A servo closes the jaw of a carton gripper through a coupling, a shaft and a pinion on a rack. Design the shaft. Distances are from the servo's mounting face.

- The coupling's hub has a 19 mm bore with a 6 mm keyway, from 53 to 92 mm. Its flexible middle, at 53 mm, carries this end of the shaft. The servo's own shaft ends at 40 mm.
- The pinion, 48 mm in pitch diameter, has a 19 mm bore with a 6 mm keyway, from 167 to 204 mm. Its teeth lie from 182 to 204 mm.
- A 6001 ball bearing (12 x 28 x 8) sits in the far frame plate, from 212 to 220 mm.
- Torque is 22 N m rated and 35 N m peak, both ways, at up to 150 rpm.

The yearly number is 1,200.

The rack pushes on the teeth with 22/0.024 = 917 N, or 976 N with the 20° pressure angle. The teeth's middle is only 23 mm from the bearing, so the bearing takes most of this. The coupling is left with 976 x 23/163 = 138 N, and at peak torque with 138 x 35/22 = 219 N, which its maker should confirm.

At peak torque, bending at the pinion is about 31 N m. On 19 mm that is 46 MPa before the keyseat's effect, so C45 without hardening will do. I turn it from bright bar, mill two keyseats and grind the seats.

The shaft starts at 62 mm, which leaves 30 mm in the hub and a clear gap to the servo's shaft. Between hub and pinion it is 22 mm thick, and that shoulder sets the pinion at 167 mm. The pinion's seat is 19.02 mm, a light press. Beyond it the shaft drops to 16 mm, so the pinion can slide on from the far end, and then to 12 mm for the bearing.

The part in build123d (millimetres):

```python
"""Jaw shaft."""

import math
from typing import NamedTuple
from build123d import *

X, Y, Z = Vector(1, 0, 0), Vector(0, 1, 0), Vector(0, 0, 1)
PITCH = {3: 0.5, 4: 0.7, 5: 0.8, 6: 1, 8: 1.25, 10: 1.5, 12: 1.75, 16: 2, 24: 3}
CLEARANCE = {3: 3.4, 4: 4.5, 5: 5.5, 6: 6.6, 8: 9, 10: 11, 12: 13.5, 16: 17.5}  # ISO 273
HEAD = {3: (5.5, 2.5), 4: (7, 3), 5: (8.5, 4), 6: (10, 5), 8: (13, 6), 10: (16, 8), 12: (18, 10), 16: (24, 14)}  # ISO 4762: head, key
KEY = {4: (4, 2.5, 1.8), 5: (5, 3, 2.3), 6: (6, 3.5, 2.8), 8: (7, 4, 3.3), 10: (8, 5, 3.3)}  # DIN 6885: height, depth in shaft, depth in hub
LEAD_IN = 0.5
SLIP = 0.03
GEAR_FIT = 0.02


def on(at, out, across=None):
    """The plane through a point that faces along out."""
    out = Vector(out).normalized()
    across = Vector(across) if across else Y if abs(out.X) > 0.9 else X
    return Plane(Vector(at), x_dir=across - out * across.dot(out), z_dir=out)


def polar(plane, pcd, angles):
    return [plane.from_local_coords((pcd / 2 * math.cos(math.radians(a)), pcd / 2 * math.sin(math.radians(a)), 0)) for a in angles]


def circle(plane, pcd, count, first=0.5):
    """Evenly spaced points; first is in pitches."""
    return polar(plane, pcd, [360 * (k + first) / count for k in range(count)])


class Drilling(NamedTuple):
    """kind: drill, flat (a counterbore), ream, or tap with the thread's depth."""
    at: Vector
    along: Vector
    d: float
    depth: float
    kind: str = "drill"
    thread: float = 0


class Bolts(NamedTuple):
    """Like screws: points on the joint face, the way to the heads, and the thickness that they clamp."""
    points: list
    out: Vector
    size: int
    length: int
    grip: float

    def tapped(self, through=0):
        thread = through or math.ceil(self.length - self.grip + 2 * PITCH[self.size])
        depth = through or math.ceil(thread + 3 * PITCH[self.size])
        return [Drilling(Vector(p), -self.out, self.size, depth, "tap", thread) for p in self.points]

    def slack(self):
        """Holes for shoulder screws, with room for a cover to swell."""
        return [h._replace(d=self.size + 3) for h in self.cleared()]

    def cleared(self, sink=0, start=0, end=None):
        end = end or self.grip
        holes = [Drilling(Vector(p) + self.out * end, -self.out, CLEARANCE[self.size], end - start) for p in self.points]
        wide = math.ceil(HEAD[self.size][0] * 1.1)
        return [Drilling(h.at + self.out * sink, h.along, wide, sink, "flat") for h in holes if sink] + holes


def steps(start, *lands):
    """The line (diameter, z) of a stepped shaft or bore; each land is (diameter, where it ends)."""
    line = []
    for d, end in lands:
        line, start = line + [(d, start), (d, end)], end
    return line


class Motor(NamedTuple):
    """The flange face is z = 0 and the shaft points along +z."""
    flange: float
    flange_t: float
    body: float
    pilot: float
    pcd: float
    screw: tuple
    stator: float
    brake: float
    cap_d: float
    cap: float
    shaft: float
    shoulder: float
    end: float
    key: tuple
    end_screw: int
    fit: float = -SLIP
    socket: float = 26

    def bolts(self, *seats):
        return Bolts([p for s in seats for p in circle(s, self.pcd, 4)], -seats[0].z_dir, *self.screw, self.flange_t)

    def sockets(self):
        """Mouths of the power and the encoder socket."""
        back = -self.stator - self.brake
        if self.flange < 100:
            return [on((0, y, back - self.cap - 12), -Z) for y in (-14, 16)]
        return [on(((self.body + d) / 2 + 6, y, back + rise), Z) for d, y, rise in ((self.socket, -self.socket / 2 - 1, 45), (26, 18, 5))]


WRIST_MOTOR = Motor(80, 8, 76, 70, 90, (6, 16), 155, 38, 68, 35, 19, 4, 40, (6, 28), 6, GEAR_FIT)


class Gear(NamedTuple):
    """A turned blank with teeth from face[0] to face[1], and a keyway in its narrowest bore."""
    module: float
    teeth: int
    face: tuple
    bore: list
    key: int = 0
    hub: list = []
    nose: list = []

    @property
    def tips(self):
        return steps(self.face[0], (self.module * (self.teeth + 2), self.face[1]))

    @property
    def line(self):
        return self.hub + self.tips + self.nose

    @property
    def half_pitch(self):
        return 180 / self.teeth


JAW_PINION = Gear(2, 24, (19, 41), steps(4, (WRIST_MOTOR.shaft, 41)), 6, steps(4, (31, 19)))
B6001 = (12, 28, 8)
PLATE_T = 12
FRAME_SIDE = 100
PINION_START = 163
JAW_SHAFT = steps(62, (WRIST_MOTOR.shaft, 96), (22, PINION_START + JAW_PINION.hub[0][1]), (WRIST_MOTOR.shaft + GEAR_FIT, PINION_START + JAW_PINION.face[1]), (16, 2 * FRAME_SIDE + PLATE_T), (B6001[0], 2 * FRAME_SIDE + PLATE_T + B6001[2])), []


def chamfered(outer, bore=()):
    """The outer line and the bore line with a lead-in on each square outside corner."""
    ends = list(bore) or [(0, outer[0][1]), (0, outer[-1][1])]
    loop = [Vector(d / 2, z) for d, z in [*outer, *ends[::-1]]]
    lines = [], []
    for k, p in enumerate(loop):
        a, b = p - loop[k - 1], loop[(k + 1) % len(loop)] - p
        size = min(LEAD_IN, a.length / 2.5, b.length / 2.5)
        square = p.X > 0 and size > 0.15 and a.normalized().cross(b.normalized()).Z > 0.99
        lines[k >= len(outer)].extend((2 * q.X, q.Y) for q in ([p - a.normalized() * size, p + b.normalized() * size] if square else [p]))
    return lines[0], lines[1][::-1]


def turned(outer, bore=(), at=Plane.XY, sharp=False):
    """A body of revolution about the plane's z, from lines of (diameter, z)."""
    outer, bore = (outer, bore or [(0, outer[0][1]), (0, outer[-1][1])]) if sharp else chamfered(outer, bore)
    section = Wire.make_polygon([at.from_local_coords((d / 2, 0, z)) for d, z in dict.fromkeys([*outer, *bore[::-1]])])
    return Solid.revolve(Face(section), 360, Axis(at.origin, at.z_dir))


def drill(holes):
    """Cuts holes; threads are plain, at their major diameter."""
    tools = []
    for h in holes:
        core = h.d - PITCH[h.d] if h.kind == "tap" else h.d
        line = steps(0, (h.d, h.thread), (core, h.depth)) if 0 < h.thread < h.depth else steps(0, (h.d, h.depth))
        tools.append(turned(line, at=on(h.at, h.along), sharp=True))
    for flat in (True, False):
        if some := [t for t, h in zip(tools, holes) if (h.kind == "flat") == flat]:
            add(some, mode=Mode.SUBTRACT)


def key_place(d, z, width):
    """Where a key lies in a shaft along z."""
    return Plane((d / 2 - KEY[width][1], 0, z), x_dir=Z, z_dir=X)


def keyseat(d, z, width, length, form="A"):
    with BuildSketch(key_place(d, z, width)) as slot:
        SlotOverall(length + width * (form == "B"), width)
    extrude(slot.sketch, 2 * width, mode=Mode.SUBTRACT)


def through(plane, d, depth):
    return Drilling(plane.origin, -plane.z_dir, d, depth)


JAW_SHAFT_KEYS = [(WRIST_MOTOR.shaft, 77, 6, 20), (WRIST_MOTOR.shaft, PINION_START + 22, *WRIST_MOTOR.key)]
lines = JAW_SHAFT
holes = ()
keys = JAW_SHAFT_KEYS

with BuildPart() as part:
    add(turned(*lines))
    for key in keys:
        keyseat(*key)
    drill(holes)

result = part.part
```
